Between a turntable and its drive goes a hub that also hands 350 A of welding current to two brushes. It fills the 43 mm from an insulating disc to the table's underside. The disc is 180 mm across, with a 120 mm spigot 3 high. On a 148 mm circle, six M8 screws in 11 mm insulating sleeves hold it down; their sleeve collars, washers and heads are 23 mm wide at most and 15 high together. Three 10 mm dowels in 16 mm insulating bushes, 17 long, carry up to 1,570 N m. The table is held by six M8 on the same circle, a 6 mm centre dowel and a 6 mm pin. The brushes press on the outside from 2 to 23 mm above the disc. 400 a year.

The rim is the slip ring, so the hub is a plain 180 mm cylinder without steps, turned from S235. Its rim and top are masked when the rest is blackened, because current must pass there.

A 120 mm bore from below saves weight and takes the disc's spigot. It stops 14 mm short of the top, which leaves metal for the centre dowel.

The drive's screws stand halfway between the table's. They lie in pockets 24 mm wide and 18 deep, so their heads end 3 mm below the live table. The dowels' bushes sit in blind 16 mm seats directly under three of the table's threads; about 8 mm of steel stays between. With 14 mm of dowel in each bush, the peak makes 1,570 / (3 × 0.074) = 7.1 kN, or 50 MPa.

The table's pin hole lies on the same circle, 12° from a table screw, so the table goes on one way only.

The part in CadQuery (millimetres):

```python
"""Table hub."""

import math
import cadquery as cq

SKIM = 1  # is faced off a plate after welding, where a hub or a reducer bears on it
LEAD = 0.5  # lead-in chamfer
PITCH = {8: 1.25}
TAP_DRILL = {8: 6.8}


def polar(r, angle):
    return r * math.cos(math.radians(angle)), r * math.sin(math.radians(angle))


CENTRE = [(0, 0)]

REDUCER_FLANGE = 30
OUTPUT_PCD, OUTPUT_COUNT = 148, 6
TABLE_T = 12
TABLE_TOP = 15
TABLE_DOWEL = 6
CRADLE_Z = (-155, 87)
BEAM = (40, 80, 4)
DECK_Z = CRADLE_Z[0] + BEAM[1]
TURN_OUTPUT = DECK_Z + SKIM + REDUCER_FLANGE
DISC_WEB, TABLE_HUB_D, TABLE_HUB_BORE, SCREW_HOLE = 4, 180, 120, 11
HUB_POCKET = (24, 18)
TABLE_SCREW = (8, 14)
BUSH_SEAT = (16, 17)
TABLE_HUB_LENGTH = TABLE_TOP - TABLE_T - TURN_OUTPUT - DISC_WEB
TABLE_PIN, TABLE_PIN_PLACE = (6, 16), (OUTPUT_PCD / 2, 12)  # a diamond pin clocks the table: its radius and angle

# the turned blank; its bare rim is the slip ring
r, bore_r, floor = TABLE_HUB_D / 2, TABLE_HUB_BORE / 2, TABLE_HUB_LENGTH - 14
profile = [
    (bore_r + LEAD, 0),
    (r - LEAD, 0),
    (r, LEAD),
    (r, TABLE_HUB_LENGTH - LEAD),
    (r - LEAD, TABLE_HUB_LENGTH),
    (0, TABLE_HUB_LENGTH),
    (0, floor),
    (bore_r, floor),
    (bore_r, LEAD),
]
hub = cq.Workplane("XZ").polyline(profile).close().revolve(360, (0, 0), (0, 1))

top = cq.Workplane("XY", origin=(0, 0, TABLE_HUB_LENGTH))
bottom = cq.Workplane(cq.Plane(origin=(0, 0, 0), xDir=(1, 0, 0), normal=(0, 0, -1)))

# hub screws and their pockets, half a step off the x axis
hub = (
    hub.copyWorkplane(top)
    .polarArray(OUTPUT_PCD / 2, 180 / OUTPUT_COUNT, 360, OUTPUT_COUNT)
    .cboreHole(SCREW_HOLE, *HUB_POCKET)
)

# table screws: the thread, and the tap drill that runs on below it
d, depth = TABLE_SCREW
hub = (
    hub.copyWorkplane(top)
    .polarArray(OUTPUT_PCD / 2, 0, 360, 6)
    .cboreHole(TAP_DRILL[d], d, depth, depth + 3 * PITCH[d])
)

# centre dowel
hub = hub.copyWorkplane(top).pushPoints(CENTRE).hole(TABLE_DOWEL)

# table pin, which stands half in each piece
hub = (
    hub.copyWorkplane(top)
    .pushPoints([polar(*TABLE_PIN_PLACE)])
    .hole(TABLE_PIN[0], TABLE_PIN[1] / 2 + 0.5)
)

# seats of the dowel bushes, with a lead-in
hub = (
    hub.copyWorkplane(bottom)
    .polarArray(OUTPUT_PCD / 2, 0, 360, 3)
    .cskHole(BUSH_SEAT[0], BUSH_SEAT[0] + 2 * LEAD, 90, BUSH_SEAT[1])
)

result = hub
```
